- Last gear and axle in one drive unit of a floor robot; it carries the road wheel.
- Levels run along the axle from the gear case's wheel-side face, positive away from the wheel.
- Input: a 12-tooth PA6 pinion, module 0.8, profile shift +0.3, 22.8 mm off the axle, up to level 15. Ratio 3.75:1.
- Bearings: a 688 ball bearing (8 mm bore) from level −3.3 to 1.7, and a plain 6.2 mm bore from 15.2 to 17.9.
- The wheel hub has a hexagonal socket that tapers by 0.6° a side, from 6.7 mm across flats at −3.5 to 6.53 mm at −11.5. A 2.9 mm thread-forming screw enters from the wheel side.
- Another gear passes 8 mm from the axle between levels 6 and 9.5.
- Loads: 0.8 N·m peak; 19 N on the tyre at level −10.5.
- Yearly need: 200,000.

A separate steel axle would need a joint good for 0.8 N·m. Gear, spindle and wheel drive are therefore one acetal moulding, which also runs well on the PA6 pinion.

The 45 teeth are 5 mm wide with a shift of −0.3, matching the pinion at standard centre distance. Tooth load is 0.8/0.018 = 44 N. A recess leaves a 2 mm web and a rim of about the same thickness.

The spindle is 8.04 mm where it presses into the ball bearing, with a shoulder behind it, and 6 mm in the plain bore. Between them it is about 10 mm across, inside the 8 mm radius left by the passing gear.

A 6.6 mm hexagon drives the hub. Its torsion is about 800 N·mm / (0.19 × 6.6³) = 15 MPa, modest for acetal.

The spindle is cored from both ends to avoid sink marks. On the wheel side the core is the screw's pilot hole.

The model, in CadQuery:

```python
"""Output gear."""

from math import acos, cos, degrees, pi, radians, sin, tan
import cadquery as cq

WALL = 2
STEEP = 0.6
PILOT = 2.3


def polar(radius, angle):
    return radius * cos(radians(angle)), radius * sin(radians(angle))


MODULE, COUNT = 0.8, 45
SHIFT, BACKLASH = 0.3, 0.12
low, high = 10, 15
HEX = 6.6
BEARING_IN = 1.7


def turned(*profile):
    """Revolves a profile (radius, z) about the Z axis."""
    return cq.Workplane("XZ").polyline(profile).close().revolve(360, (0, 0, 0), (0, 1, 0))


def teeth(module, count, shift):
    """Involute spur teeth at 20 degrees, with a gap toward +X."""
    pitch, angle = module * count / 2, radians(20)
    base, tip, root = pitch * cos(angle), pitch + module * (1 + shift), pitch - module * (1.25 - shift)
    involute = lambda a: tan(a) - a
    half = lambda r: degrees((pi / 2 + 2 * shift * tan(angle) - BACKLASH) / count + involute(angle) - involute(acos(min(base / r, 1))))
    middle = (base + tip) / 2
    sketch = cq.Workplane("XY", origin=(0, 0, low))
    for k in range(count):
        a = 180 / count + 360 * k / count
        start = polar(root, a - half(base))
        sketch = sketch.lineTo(*start) if k else sketch.moveTo(*start)
        sketch = (
            sketch.lineTo(*polar(base, a - half(base)))
            .threePointArc(polar(middle, a - half(middle)), polar(tip, a - half(tip)))
            .lineTo(*polar(tip, a + half(tip)))
            .threePointArc(polar(middle, a + half(middle)), polar(base, a + half(base)))
            .lineTo(*polar(root, a + half(base)))
        )
    return sketch.close()


gear = teeth(MODULE, COUNT, -SHIFT).extrude(high - low)
gear = gear.cut(turned((5.2, high), (5.3, low + WALL), (14.6, low + WALL), (14.7, high)))

hub = turned(
    (0, -3.5), (3.8, -3.5), (4.02, -3.2), (4.02, BEARING_IN), (4.9, BEARING_IN), (5, low),
    (5, high), (3, high), (3, high + 2.4), (2.7, high + 2.7), (0, high + 2.7),
)
gear = gear.union(hub)

# Hexagonal drive, with flats toward +X and -X
drive = (
    cq.Workplane(cq.Plane(origin=(0, 0, -3.5), xDir=(0, 1, 0), normal=(0, 0, -1)))
    .polygon(6, HEX / cos(pi / 6))
    .extrude(8, taper=STEEP)
)
gear = gear.union(drive)

# Cored holes, drafted from both mouths and meeting at z = 0
slope = tan(radians(STEEP))
bore = turned(
    (0, -11.5),
    (PILOT / 2 + 11.5 / 2 * slope, -11.5),
    (PILOT / 2 - 11.5 / 2 * slope, 0),
    (3.8 / 2 - (high + 2.7) * slope, 0),
    (3.8 / 2, high + 2.7),
    (0, high + 2.7),
)
gear = gear.cut(bore)

result = gear
```
